- Lower shell of a small quadcopter: it closes the board bay and carries a clip-on hook module.
- Datum: x = 0 mid-plane; y = 0 midway between front and rear rotors, plus to the tail; z = 0 floor. All in mm.
- Frame underside z 34, with screw pilots at (±19.2, -49) and (±19.2, 45). Its 3.6 posts at (±19.6, ±13.4) come down to z 29.1. Two canopy screws at (±18.9, 0) have their heads, 3 across and 1.3 high, against its underside.
- Power board above: underside z 28.3, 29 wide, y -64 to 57.5.
- The nose ends at y -73.5 and closes the belly's open front; the slanting flats of its jaw run on along the belly.
- Propeller guards lie against x ±17. Their tabs, screwed from below at (±12.6, ±45), have 12 wide keys, 1.2 high, at x 8 to 9.3.
- Module top z 21. Its 4 wide claws at (±8, -9.5) and (±12, 8) enter upward, then slide 2 forward; barb at y 16.3; spring pins at y -17. It pulls down with 5 N at y 6.5.
- Looking down: camera, 8.5 square, y -63; rangefinder board, 10.4 x 7.6, y -47.
- USB-C plug body, 12.35 x 6.5, enters the tail at z 26.7.
- Battery latch: a 10 wide tongue of the frame crosses the tail wall with its underside at z 33.6, and is pressed down 1.4 there, to a stop on the belly.
- 10,000 a year.

Almost every feature here is a hole or a seat for a neighbour, so the base shape stays simple: a moulded PC-ABS tub, 34 mm wide, from z 21 to 34, with 1.2 mm walls and a flange out to x ±23.2 that takes the four frame screws. Holes in the flange let the frame's posts through to the guards.

The module's pull lies close to the rear claws, which take 16/17.5 of the 5 N, or 2.3 N each. Each claw slot is 4.5 x 3.8 mm, long enough for the 2 mm slide, and leaves the claw more than 1 mm of floor to rest on. Its lower edge is chamfered as a lead-in.

Bosses of 3.6 mm take the tab screws, and slots beside them take the guards' keys, so that a landing's pull doesn't rest on the screws alone. Camera and rangefinder sit in moulded pockets. The 12.8 x 6.9 mm USB opening faces the tail and needs the mould's one slide.

The model, in CadQuery:

```python
"""Belly."""

import math
import cadquery as cq

ROTOR_Y = 45
DRAFT = 1
WALL, COVE = 1.2, 0.5
DECK = 34  # underside of the frame
FLOOR = 35.4  # top of the frame's floor
KEEL = 21  # underside of the belly
TAIL = 58.5
PILOT = 1.3
CLEAR = 1.9
BOSS = 3.6
NOSE_CORNER = (13.6, -88.5, 30)
NOSE_CHIN = (8.6, -84.5, KEEL)
JAW = [NOSE_CORNER, NOSE_CHIN, (15.4, -61.7, KEEL)]
JAW_END = -73.5
FLANK_SCREW = (18.9, 0)
BELLY_SCREWS = [(19.2, -49), (19.2, 45)]
BELLY_HALF = 17
FLANGE_PLAN = [(BELLY_HALF, JAW_END), (23.2, -55), (23.2, TAIL + 1)]
BELLY_VENT_Y = 29
BLOCK_SCREW = (19.6, 13.4)
TAB_SCREW, TAB_W, TAB_KEY = (12.6, ROTOR_Y), 12, (8, 9.3)  # the key, between these x, hooks into the belly and takes the pull of a landing
SLOT_HALF = 2.9
LATCH_BARB = 17.3
CLAWS, CLAW_W, CLAW_LEAD, DOCK_TRAVEL = [(8, -9.5), (12, 8)], 4, 0.5, 2  # the two pairs differ in x, so that the module docks one way round only
CONTACT_Y, CONTACT_PITCH, CONTACTS = -17, 2.54, 5
SENSOR = (2.5, 4.9, 1.56)  # VL53L1X
RANGE_BOARD = (10.4, 7.6, 1)
CAMERA = 8.5
BARREL_D = 6.5
BARREL_L = 2.8
DOWN_CAMERA_Y, DOWN_RANGE_Y = -63, -47
DOWN_RANGE_Z = KEEL + 0.4 + SENSOR[2]
POWER_Z = 28.3
USB = (8.94, 3.26, 7.35)  # USB-C receptacle
TONGUE_HALF = 5
TONGUE_T = 1.8
TONGUE_STROKE = 1.4


def both(spots):
    """Each spot and its mirror image in x."""
    return [(side * x, y) for x, y in spots for side in (1, -1)]


def shrunk(rectangle, by):
    """A rectangle (x0, x1, y0, y1), moved inward by a wall."""
    x0, x1, y0, y1 = rectangle
    return x0 + by, x1 - by, y0 + by, y1 - by


def trim(part, by=0.0):
    """Cuts the part back to the facets of the jaw, sunk inward by a wall."""
    a, b, c = map(cq.Vector, JAW)
    normal = (b - a).cross(c - a).normalized()
    outside = cq.Workplane(cq.Plane(a - normal * by, normal=normal)).rect(400, 400).extrude(100)
    return part.cut(outside).cut(outside.mirror("YZ"))


def stack(rows):
    """A solid with flat sides through rows of (rectangle, height)."""
    rings = [[(x0, y0, z), (x1, y0, z), (x1, y1, z), (x0, y1, z)] for (x0, x1, y0, y1), z in rows]
    sides = [[a[k - 1], a[k], b[k], b[k - 1]] for a, b in zip(rings, rings[1:]) for k in range(4)]
    faces = [
        cq.Face.makeFromWires(cq.Wire.makePolygon(corners, close=True))
        for corners in (rings[0], *sides, rings[-1])
    ]
    return cq.Workplane(obj=cq.Solid.makeSolid(cq.Shell.makeShell(faces)))


def prism(rectangle, z0, z1, draft=DRAFT):
    """A rectangle at z0, drawn to z1 with draft."""
    return stack([(rectangle, z0), (shrunk(rectangle, abs(z1 - z0) * math.tan(math.radians(draft))), z1)])


def post(spots, d, z0, z1, draft=DRAFT):
    """Round posts or cores of diameter d at z1, growing with draft toward their root at z0."""
    high = abs(z1 - z0)
    root = d / 2 + high * math.tan(math.radians(draft))
    return cq.Workplane("XY").newObject(
        [cq.Solid.makeCone(root, d / 2, high, cq.Vector(x, y, z0), cq.Vector(0, 0, z1 - z0)) for x, y in spots]
    )


def bore(spots, d, z0, z1):
    return cq.Workplane("XY", origin=(0, 0, z0)).pushPoints(spots).circle(d / 2).extrude(z1 - z0)


def tub(by):
    return -BELLY_HALF + by, BELLY_HALF - by, JAW_END - 5, TAIL + 1 - by


def flange_cove():
    """The round between the tub's wall and the underside of its flange."""
    mid = COVE * (1 - math.sqrt(0.5))
    y = FLANGE_PLAN[1][1]
    return (
        cq.Workplane("XZ", origin=(BELLY_HALF, y, DECK - WALL))
        .moveTo(-0.3, 0)
        .lineTo(COVE, 0)
        .threePointArc((mid, -mid), (0, -COVE))
        .lineTo(-0.3, -COVE)
        .close()
        .extrude(y - TAIL)
    )


def latch_notch():
    """Room in the belly's rear wall for the battery latch to be pressed down; its floor is the latch's stop."""
    return prism((-TONGUE_HALF - 0.7, TONGUE_HALF + 0.7, TAIL - 2, TAIL + 2), FLOOR - TONGUE_T - TONGUE_STROKE, DECK + 1, -3)


def usb_opening():
    """Room for a USB-C plug's body of 12.35 x 6.5."""
    return (
        cq.Workplane("XZ", origin=(0, TAIL - 1, POWER_Z - USB[1] / 2))
        .rect(12.8, 6.9)
        .extrude(-4)
        .edges("|Y")
        .fillet(2)
    )


def make_belly():
    rim, floor = DECK - WALL, KEEL + WALL
    blocks, tabs = [both([(x, y), (x, -y)]) for x, y in (BLOCK_SCREW, TAB_SCREW)]

    room = stack([(shrunk(tub(WALL), 0.2), floor), (tub(WALL), DECK - 0.8), (tub(WALL - 0.9), DECK + 0.1)])
    room = trim(room, WALL).faces("<Z").edges().fillet(COVE)

    belly = trim(prism(tub(0), rim, KEEL)).faces("<Z").edges("not <Y").chamfer(0.5)
    flange = (
        cq.Workplane("XY", origin=(0, 0, rim))
        .polyline([*FLANGE_PLAN, *[(-x, y) for x, y in reversed(FLANGE_PLAN)]])
        .close()
        .extrude(WALL)
    )
    cove = flange_cove()
    belly = belly.union(flange).union(cove).union(cove.mirror("YZ")).cut(room)
    front = cq.Plane(origin=(0, JAW_END + 0.15, DECK), normal=(0, -1, -0.01))
    belly = belly.cut(cq.Workplane(front).rect(100, 100).extrude(50))

    # bosses, sensor seats, dock and vents
    belly = (
        belly.union(post(tabs, BOSS, floor, POWER_Z - 1.3))
        .cut(bore(tabs, PILOT, KEEL, POWER_Z))
        .cut(post(tabs, PILOT, KEEL, KEEL + 0.3, math.degrees(math.atan2(0.2, 0.3))))
        .cut(bore(both(BELLY_SCREWS), CLEAR, rim, DECK))
        .cut(bore(blocks, BOSS + 0.4, rim, DECK))
        .cut(post(blocks, BOSS + 0.4, DECK, DECK - 0.4, 45))
        .cut(bore(both([FLANK_SCREW]), BOSS, rim - 2 * COVE, DECK))
    )

    seat = KEEL + 0.8 + BARREL_L
    y0, y1 = DOWN_CAMERA_Y - 3, DOWN_CAMERA_Y + 3
    belly = belly.union(post([(0, DOWN_CAMERA_Y)], BARREL_D + 2.1, floor, seat))
    for pad in (
        prism((CAMERA / 2 + 0.1, CAMERA / 2 + 1.2, y0, y1), floor, seat + 1.5, 0.5),
        prism((BARREL_D / 2, CAMERA / 2 + 0.5, y0, y1), floor, seat, 0.5),
    ):
        belly = belly.union(pad).union(pad.mirror("YZ"))
    belly = belly.cut(post([(0, DOWN_CAMERA_Y)], BARREL_D + 0.15, seat + 1, KEEL - 1, 0.5))

    w, l = RANGE_BOARD[0] / 2, RANGE_BOARD[1] / 2
    pad = prism((w - 1, w + 1.2, DOWN_RANGE_Y - l, DOWN_RANGE_Y + l), floor, DOWN_RANGE_Z + 0.9, 0.5)
    board = prism((-w - 0.2, w + 0.2, DOWN_RANGE_Y - l - 1, DOWN_RANGE_Y + l + 1), DOWN_RANGE_Z, DOWN_RANGE_Z + 2, -0.5)
    belly = belly.union(pad).union(pad.mirror("YZ")).cut(board)

    openings = (
        cq.Workplane("XY", origin=(0, 0, KEEL - 1))
        .pushPoints([(0, DOWN_RANGE_Y)])
        .rect(SENSOR[0] + 0.8, SENSOR[1] + 0.8)
        .pushPoints([(0, CONTACT_Y)])
        .rect(CONTACTS * CONTACT_PITCH + 0.6, 3.2)
        .pushPoints([(math.copysign(sum(TAB_KEY) / 2 - 0.05, x), y) for x, y in tabs])
        .rect(TAB_KEY[1] - TAB_KEY[0] + 0.2, TAB_W + 0.4)
        .pushPoints([(0, LATCH_BARB - 1)])
        .rect(2 * SLOT_HALF, 2.5)
        .extrude(WALL + 1)
    )
    vents = (
        cq.Workplane("XY", origin=(0, BELLY_VENT_Y, KEEL - 1))
        .rarray(3.6, 1, 5, 1)
        .slot2D(16, 1.6, 90)
        .extrude(WALL + 1)
    )
    belly = belly.cut(openings).cut(vents)

    w, l = (CLAW_W + 0.5) / 2, (DOCK_TRAVEL + 1.8) / 2
    for x, y in both(CLAWS):
        middle = y + (DOCK_TRAVEL + 1.5) / 2
        hole = (x - w, x + w, middle - l, middle + l)
        belly = belly.cut(stack([(shrunk(hole, -CLAW_LEAD), KEEL), (hole, KEEL + CLAW_LEAD), (hole, floor)]))

    return belly.cut(usb_opening()).cut(latch_notch())


result = make_belly()
```
